Under a moving table, a universal joint hangs from a swivel. This fork joins the two. Datum: the joint's centre, swivel axis upward.

A fixed housing, 30 mm across, begins 22 mm up. In it two 10 mm bore bearings and a spacer form a stack from 22 to 51 mm, with inner rings 14.6 mm across. An M10 x 1 nut, 5 mm high, clamps the stack; free room ends at 58 mm.

The fork holds two needle cups, 12 mm outside and 8 long, outer ends 32.4 mm apart, in seats of 11.980 to 11.991 mm. Between them go a 15.96 mm wide block and two 1 mm washers of 12.1 mm bore, which need centring.

The other fork's ears, 32.4 mm over their ends and 8 mm in radius, tilt 36° either way about our cup axis.

Force reaches 1,500 N at 66° from the swivel axis; 2,400 N must not bend it. 360 yearly.

Side load on the shank decides the material. At 2,400 N and 66° the side force is 2,190 N, acting 22 mm from the shank's shoulder: 2,190 × 22 / (π × 10³ / 32) = 490 MPa. Mild steel would bend, so I take 42CrMo4, bought quenched and tempered.

The fork is 21.5 mm high, then a 13.6 mm collar closes the last half millimetre and meets the inner ring only. The 10 mm shank ends in an M10 x 1 thread at 57.5 mm, just inside the free room.

At 36° of tilt the other fork's ear corner passes 8.4 mm from the swivel axis, 16 mm up. My outline is only 6.4 mm from the axis there, because the ears stand on 10 mm stems that widen late. The tightest spot is lower, at the edge of the gap's floor, 5.3 mm from the axis and 14 mm up: 14 × cos 36° - 5.3 × sin 36° = 8.2 mm, against the ear's radius of 8 mm. It clears by only 0.2 mm, so the floor must be milled 14.0 to 14.2 mm above the cup axis, never lower.

The gap is 18 mm and each ear 7.2 mm, so a flush cup stands 0.8 mm out inside and centres its washer. The fork is milled and reamed first, then the shank is turned.

The part in CadQuery (millimetres):

```python
"""Swivel yoke."""

import math
import cadquery as cq

LEAD_IN = 0.5
CENTRE_HOLE = 1.8  # deep, 60 degrees, in the ends of slim turned pieces
RELIEF = 1.5  # width of the thread's run-out groove
RELIEF_DEPTH = 0.7
SWIVEL_BORE = 10  # of the housing's bearings, 7000A
COLLAR_D = 13.6  # collar and spacer meet the inner rings only
SEAT_PILOT_H = 5  # housing and far bearing reach so far up into the table
UPPER_SEAT_H = 24  # housing and near bearing reach so far down from the table's underside
SHANK_FILLET = 0.3
SHANK_THREAD = 6.5  # past the bearings and through the nut
CROSS_H = 46  # from the joint's centre up to the table's underside
EAR_D = 16
STEM_W = 10  # the ears stand on slim stems
STEM_R = 6.5
FORK_GAP = 18
FORK_SPAN = 32.4  # the cups lie flush outside, and stand out inside to centre the thrust washers
FORK_R = 5.5
SWIVEL_THROAT = 14
SWIVEL_STEM = 12
SWIVEL_YOKE_W = 16
SWIVEL_YOKE_H = 21.5
CUP_SEAT = 11.98  # H6 on this size is the cup's 12 N6


def centre_hole(end):
    return [(CENTRE_HOLE * math.tan(math.radians(30)), end), (0, end - CENTRE_HOLE)]


def shank_outline(shoulder, plate):
    """The shank from its collar on: journal, run-out and M10 x 1 thread, as (radius, height over the joint's centre); plate is the height of the table's underside."""
    r, thread = SWIVEL_BORE / 2, plate + SEAT_PILOT_H
    root, end = r - RELIEF_DEPTH, thread + SHANK_THREAD
    return [(COLLAR_D / 2, shoulder), (r, shoulder), (r, thread - RELIEF), (root, thread - RELIEF), (root, thread), (r, thread), (r, end - RELIEF_DEPTH), (root, end), *centre_hole(end)]


def fork_gap(throat):
    """The room between two ears, from the throat on past their round ends."""
    height = throat + EAR_D
    return (
        cq.Workplane("XZ")
        .center(0, throat - height / 2)
        .rect(FORK_GAP, height)
        .extrude(EAR_D, both=True)
        .edges("|Y")
        .fillet(FORK_R)
    )


def yoke_outline(stem_end, width, length):
    """A yoke from the side: a round ear on a slim stem, which widens toward the shank."""
    ear, stem, wide = EAR_D / 2, STEM_W / 2, width / 2
    stem_start = math.sqrt((ear + STEM_R) ** 2 - (stem + STEM_R) ** 2)
    scale = ear / (ear + STEM_R)
    blend = ((stem + STEM_R) * scale, stem_start * scale)
    flare_end = stem_end + math.sqrt(STEM_R**2 - (stem + STEM_R - wide) ** 2)
    return (
        cq.Workplane("YZ")
        .moveTo(0, -ear)
        .threePointArc((ear, 0), blend)
        .tangentArcPoint((stem, stem_start), relative=False)
        .lineTo(stem, stem_end)
        .tangentArcPoint((wide, flare_end), relative=False)
        .lineTo(wide, length)
        .lineTo(0, length)
        .mirrorY()
    )


def fork(side, throat, shank):
    """A yoke: two ears for needle cups on the x axis, and a turned shank along +z."""
    yoke = side.extrude(FORK_SPAN / 2, both=True).cut(fork_gap(throat))
    for end in (">X", "<X"):
        yoke = (
            yoke.faces(end)
            .workplane(origin=(0, 0, 0))
            .cskHole(CUP_SEAT, CUP_SEAT + 2 * LEAD_IN, 90, depth=FORK_SPAN / 2)
        )
    return yoke.union(shank)


shoulder = CROSS_H - UPPER_SEAT_H
corner = SWIVEL_BORE / 2 + SHANK_FILLET
shank = (
    cq.Workplane("XZ")
    .polyline([(0, SWIVEL_YOKE_H), (COLLAR_D / 2, SWIVEL_YOKE_H), *shank_outline(shoulder, CROSS_H)])
    .close()
    .revolve(360, (0, 0, 0), (0, 1, 0))
    .edges(
        cq.selectors.BoxSelector(
            (-corner, -corner, shoulder - 0.1), (corner, corner, shoulder + 0.1), boundingbox=True
        )
    )
    .fillet(SHANK_FILLET)
)

result = fork(yoke_outline(SWIVEL_STEM, SWIVEL_YOKE_W, SWIVEL_YOKE_H), SWIVEL_THROAT, shank)
```
